Inside the base of a robot, the cable bundle must be held still just before it rises and twists with the first joint. The bracket stands on the inner face of a 6 mm connector plate, on two M5 threads 18 mm apart on a level line; from the middle of these, the bundle, about 30 mm thick, runs straight inward with its centre 36.5 mm higher, and is to be tied about 108 mm in from the plate. It may have to bear the harness's whole weight, 50 N, at the tie, and it enters with the plate through a window 140 mm wide and 130 high; 2,000 a year, indoors.

The bundle runs away from the plate, so the bracket is an angle: a 28 mm foot on the plate and a tongue that stands 116 mm inward under the bundle. It is laser cut from S235, bent once, tumbled and powder coated.

The blank is 32 mm wide and 4 mm thick. The weakest section runs through the two screw holes, which leave 21 mm of width. There 50 N on a lever of 108 mm gives 50 × 108 / (21 × 4² / 6) = 96 MPa, under half of the yield stress. The inner bend radius equals the thickness.

Near the tongue's end, a notch 7 mm long and 5 mm deep in each edge keeps the cable tie from sliding. Its middle lies 108.5 mm from the plate. Rounded corners spare the cables.

The model, in build123d:

```python
"""Base bracket. Its foot lies on the plate at z = 0, x points up and z inward; the middle of the two threads is at x = 6.5, y = 0."""

import math
from typing import NamedTuple
from build123d import *

PX = (1, 0, 0)
PY = (0, 1, 0)
NY = (0, -1, 0)
PZ = (0, 0, 1)
PITCH = {2.5: 0.45, 3: 0.5, 4: 0.7, 5: 0.8, 6: 1, 8: 1.25, 10: 1.5, 12: 1, 15: 1, 16: 2, 25: 1.5, 36: 1.5}  # M12, M15, M25 and M36 are fine threads
TAP_DRILL = {3: 2.5, 4: 3.3, 5: 4.2, 6: 5, 8: 6.8, 10: 8.5, 12: 11, 16: 14, 25: 23.5}
CLEAR = {2.5: 2.9, 3: 3.4, 4: 4.5, 5: 5.5, 6: 6.6, 8: 9, 10: 11, 16: 18}
LEAD_IN = 0.5
DRILL_POINT = 140
BEND_K = 0.38
SLOT_PLAY = 1  # a dowel in a slot has so much room toward each end


def plane_at(at, out):
    """A plane that looks along out. Its first axis is Y if it looks along X, else X."""
    out = Vector(out).normalized()
    first = Vector(PY if abs(out.X) > 0.9 else PX)
    return Plane(Vector(at), first - out * first.dot(out), out)


def both(half, axis=0):
    """An outline from its half, mirrored in the given coordinate."""
    other = [tuple(-v if i == axis else v for i, v in enumerate(p)) for p in reversed(half) if p[axis]]
    return [*half, *other]


def outline(points, r=0):
    """A closed wire through (x, y) or (x, y, corner radius)."""
    corners = []
    for before, p, after in zip([points[-1], *points], points, [*points[1:], points[0]]):
        here, radius = Vector(p[:2]), p[2] if len(p) > 2 else r
        a, b = (Vector(before[:2]) - here).normalized(), (Vector(after[:2]) - here).normalized()
        half = math.radians(a.get_angle(b)) / 2
        corners.append([here + a * (radius / math.tan(half)), here + (a + b).normalized() * (radius / math.sin(half) - radius), here + b * (radius / math.tan(half))] if radius else [here])
    edges = []
    for corner, following in zip(corners, [*corners[1:], corners[0]]):
        if len(corner) > 1:
            edges.append(Edge.make_three_point_arc(*corner))
        if (corner[-1] - following[0]).length > 1e-6:
            edges.append(Edge.make_line(corner[-1], following[0]))
    return Wire(edges)


def oblong(x0, x1, y0, y1, r=0):
    return [(x0, y0, r), (x1, y0, r), (x1, y1, r), (x0, y1, r)]


def stack(plane, sections, r=0, smooth=False):
    """A loft through (height, outline) on a plane; with r, all its edges are rounded."""
    solid = Solid.make_loft([plane.offset(h) * outline(points) for h, points in sections], not smooth)
    return solid.fillet(r, solid.edges()) if r else solid


def prism(plane, points, start, end):
    return Solid.extrude(plane.offset(start) * Face(outline(points)), plane.z_dir * (end - start))


def chamfered(profile):
    """A lathe profile of (r, z) or (r, z, chamfer), as plain points."""
    points = []
    for before, p, after in zip([profile[-1], *profile], profile, [*profile[1:], profile[0]]):
        here = Vector(p[:2])
        points += [tuple(here + (Vector(q[:2]) - here).normalized() * p[2])[:2] for q in (before, after)] if len(p) > 2 else [p]
    return points


def turned(profile, at=(0, 0, 0), out=PZ):
    """A profile of (r, z) or (r, z, chamfer), revolved about out."""
    return plane_at(at, out) * Solid.revolve(Plane.XZ * Face(outline(chamfered(profile))), 360, Axis.Z)


def tube(bore, d, z0, z1, edge=0):
    """The profile of a plain ring, or of a rod if bore is 0."""
    c = (edge,) if edge else ()
    return [(bore / 2, z0, *(c if bore else ())), (d / 2, z0, *c), (d / 2, z1, *c), (bore / 2, z1, *(c if bore else ()))]


def tap_drill(m, depth):
    """Diameter and full depth of the hole under a thread."""
    return TAP_DRILL[m], depth + 2 * PITCH[m]


def cutter(cut):
    """The room that a machined feature takes."""
    top, point = cut.over + 0.01, math.tan(math.radians(90 - DRILL_POINT / 2))
    if cut.kind in ("face", "pad"):
        w, h, r = cut.d or (2000, 2000, 0)
        return prism(plane_at(cut.at, cut.out), oblong(-w / 2, w / 2, -h / 2, h / 2, r), 0, cut.over)
    if cut.kind == "slot":
        run, r = Vector(cut.d[0]) - Vector(cut.at), cut.d[1]
        return prism(Plane(cut.at, run, cut.out), oblong(-r, run.length + r, -r, r, r), 0, cut.over)
    if cut.kind == "dowel slot":
        levels = [(z, cut.d[0] / 2 + flare) for z, flare in ((-cut.depth, 0), (-LEAD_IN, 0), (top, LEAD_IN + top))]
        return stack(Plane(cut.at, cut.d[1], cut.out), [(z, oblong(-r - SLOT_PLAY, r + SLOT_PLAY, -r, r, r)) for z, r in levels])
    if cut.kind in ("spigot", "groove"):
        return turned(tube(*cut.d, 0, top), cut.at, cut.out)
    r = cut.d / 2
    if cut.kind == "tap":
        d, deep = tap_drill(cut.d, cut.depth)
        side = [(r, top), (r, -cut.depth), (d / 2, -cut.depth), (d / 2, -deep), (0, -deep - d / 2 * point)]
    else:
        side = {**dict.fromkeys(("pocket", "bore", "thread"), [(r, top), (r, -cut.depth), (0, -cut.depth)]),
                "seat": [(r + LEAD_IN + top, top), (r, -LEAD_IN), (r, -cut.depth), (0, -cut.depth)],
                "hole": [(r, top), (r, -cut.depth), (0, -cut.depth - r * point)],
                "ream": [(r, top), (r, -cut.depth), (r - 0.1, -cut.depth), (r - 0.1, -cut.depth - 1), (0, -cut.depth - 1 - r * point)],
                "sink": [(r + top, top), (0, -r)]}[cut.kind]
    return turned([(0, top), *side], cut.at, cut.out)


def machine(cuts):
    """Takes a list of machined features from the piece that is being built."""
    for cut in cuts:
        if cut.kind in ("face", "pad", "slot", "spigot", "groove"):
            add(cutter(cut), mode=Mode.SUBTRACT)
    for kinds in (("pocket",), ("thread",), ("seat", "bore", "sink"), ("hole", "tap", "ream", "dowel slot")):
        if cutters := [cutter(cut) for cut in cuts if cut.kind in kinds]:
            add(cutters, mode=Mode.SUBTRACT)


class Sheet(NamedTuple):
    """A flat blank with holes (x, y, d), windows, and bends (x, angle) across it; a positive angle folds up."""
    t: float
    edge: object
    holes: tuple = ()
    windows: tuple = ()
    bends: tuple = ()
    radius: float = 0

    def blank(self):
        circle = lambda x, y, d: Pos(x, y) * Wire.make_circle(d / 2)
        rim = outline(self.edge) if isinstance(self.edge, list) else circle(0, 0, self.edge)
        return Face(rim, [circle(*h) for h in self.holes] + [outline(w) for w in self.windows])

    def zone(self, angle):
        return math.radians(abs(angle)) * (self.radius + BEND_K * self.t)

    def place(self, x):
        """Where the leg that holds x of the blank lies after bending."""
        place = Location()
        for line, angle in self.bends:
            if line < x:
                half, pivot = self.zone(angle) / 2, self.t + self.radius if angle > 0 else -self.radius
                place *= Pos(line - half, 0, pivot) * Rot(0, -angle, 0) * Pos(-line - half, 0, -pivot)
        return place


def fold(sheet):
    """Adds the blank, leg by leg and bend by bend, to the piece that is being built."""
    flat, start = Solid.extrude(sheet.blank(), (0, 0, sheet.t)), -1000
    for line, angle in [*sheet.bends, (1000, 0)]:
        end = line - sheet.zone(angle) / 2
        leg = (flat & prism(Plane.XY, oblong(start, end, -1000, 1000), -1, sheet.t + 1)) if sheet.bends else flat
        add(sheet.place(end) * leg)
        if angle:
            pivot = Axis((end, 0, sheet.t + sheet.radius if angle > 0 else -sheet.radius), NY if angle > 0 else PY)
            add([sheet.place(end) * Solid.revolve(f, abs(angle), pivot) for f in leg.faces().filter_by(Axis.X).group_by(Axis.X)[-1]])
        start = 2 * line - end


def bent(t, radius, legs, angles):
    """Bend lines and blank length for legs that are measured outside."""
    lines, run, before = [], 0, 0
    for leg, angle in zip(legs, angles):
        back, zone = (radius + t) * math.tan(math.radians(abs(angle)) / 2), math.radians(abs(angle)) * (radius + BEND_K * t)
        lines.append((run + leg - before - back + zone / 2, angle))
        run, before = lines[-1][0] + zone / 2, back
    return lines, run + legs[-1] - before


def tie_bracket(height, t, foot, slotted=False):
    """An angle for the harness. Its tongue is notched for a tie round it, or slotted for a tie round its end."""
    bends, length = bent(t, t, (foot, height), (90,))
    notch = [] if slotted else [(length - 11, 16, 1), (length - 11, 11, 1), (length - 4, 11, 1), (length - 4, 16, 1)]
    return Sheet(t, both([(0, 16, 3), *notch, (length, 16, 2)], 1), [(*p, CLEAR[5]) for p in BRACKET_SCREWS], [oblong(length - 11, length - 8, -4, 4, 1)] * slotted, bends, t)


BASE_BRACKET_FOOT = 28
BRACKET_SCREWS = [(6.5, -9), (6.5, 9)]
BASE_BRACKET_H = 116
BASE_BRACKET = tie_bracket(BASE_BRACKET_H, 4, BASE_BRACKET_FOOT)
sheet = BASE_BRACKET
cuts = ()

with BuildPart() as piece:
    fold(sheet)
    machine(cuts)

result = piece.part
```
